In a switchboard cabinet an upright copper earth riser stands behind a sheet-steel wall. Three brackets carry it and bond the wall to it.

- Wall: galvanised steel, 1.5 thick, reachable from both sides on the bench. Its rear face is the datum.
- Riser: flat bar 60 x 6, edge-on to the wall, starting 3.5 behind it. The bracket bears on its left face.
- Joint to the riser: a 9 mm hole 33.5 behind the wall, for an M8 bolt with conical washers 18 across.
- Room on the wall: a cable conduit begins 38.5 left of the bearing face. A window begins 29 above the bolt's axis.
- Load: a drawer's earth contact pushes the riser rearward with 2 x 50 N x 0.79 = 79 N.
- The joint must conduct for the cabinet's life, indoors.
- Output: 2,400 a year.

The bracket has to join two faces at right angles and conduct between them, so it is a plain angle, laser-cut from 3 mm galvanised sheet and bent once. It stays unpainted, because paint would insulate both joints.

The foot is 35 wide and lies flat on the wall for spot welds. It ends 3.5 short of the conduit. The height of 50 puts the top edge 25 above the bolt, 4 below the window.

The leg reaches 50 behind the wall. Its 9 mm hole at 33.5 leaves 7.5 between the washer and the leg's end, and keeps the washer well clear of the bend.

The push tries to peel the foot off the wall. Even if only the foot's far edge held, the stress would be 79 x 38/(50 x 3²/6) = 40 MPa, which is low for steel.

The part in build123d (millimetres):

```python
"""Earth bracket. Spot-welded to the back wall, y = 0; the earth riser is bolted to its face, x = 0."""

import math
from build123d import *

SHEET = 1.5
WEB = 50
MID_Y = 400  # front face of the middle uprights
WALL_Y = MID_Y + WEB  # front face of the back wall
WALL_REAR = WALL_Y + SHEET
M8_CLEAR = 9
EARTH_Y = 485
EARTH_BRACKET = (35, 50, 50)
EARTH_BRACKET_THICK = 3


def outline(*corners):
    """A polygon; a corner's third number is its radius."""
    with BuildSketch(mode=Mode.PRIVATE) as sketch:
        Polygon(*[corner[:2] for corner in corners], align=None)
        for radius in {corner[2] for corner in corners if len(corner) == 3}:
            spots = [corner[:2] for corner in corners if corner[2:] == (radius,)]
            fillet([v for v in sketch.vertices() if any(math.dist((v.X, v.Y), spot) < 1e-4 for spot in spots)], radius)
    return sketch.sketch


def folded(path, thick, radius=None):
    """The section of a bent sheet. path follows one face from corner to corner, with the metal on its left."""
    radius = radius or thick
    ways = [(Vector(b) - Vector(a)).normalized() for a, b in zip(path, path[1:])]
    near, far = [], []
    for point, before, after in zip(path, ways[:1] + ways, ways + ways[-1:]):
        across = Vector(point) + Vector(0, 0, 1).cross(before + after) * (thick / (1 + before.dot(after)))
        turn = before.cross(after).Z
        radii = ((), ()) if abs(turn) < 1e-9 else ((radius + thick,), (radius,))[:: 1 if turn > 0 else -1]
        near.append((*point, *radii[0]))
        far.append((across.X, across.Y, *radii[1]))
    return outline(*near, *far[::-1])


def circles(spots, diameter):
    with BuildSketch(mode=Mode.PRIVATE) as sketch:
        with Locations(*spots):
            Circle(diameter / 2)
    return sketch.sketch


def pad(sketch, axis, start, end, mode=Mode.ADD):
    """Extrudes a sketch along an axis. Its coordinates are the other two, in the order x, y, z."""
    start, end = sorted((start, end))
    plane = {"x": Plane.YZ.offset(start), "y": Plane.XZ.offset(-end), "z": Plane.XY.offset(start)}[axis]
    return extrude(plane * sketch, amount=end - start, dir=plane.z_dir, mode=mode)


def cut(sketch, axis, start, end):
    pad(sketch, axis, start, end, Mode.SUBTRACT)


foot, leg, high = EARTH_BRACKET
with BuildPart() as bracket:
    pad(folded([(-foot, 0), (0, 0), (0, leg)], EARTH_BRACKET_THICK), "z", -high / 2, high / 2)
    cut(circles([(EARTH_Y - WALL_REAR, 0)], M8_CLEAR), "x", -EARTH_BRACKET_THICK, 0)

result = bracket.part
```
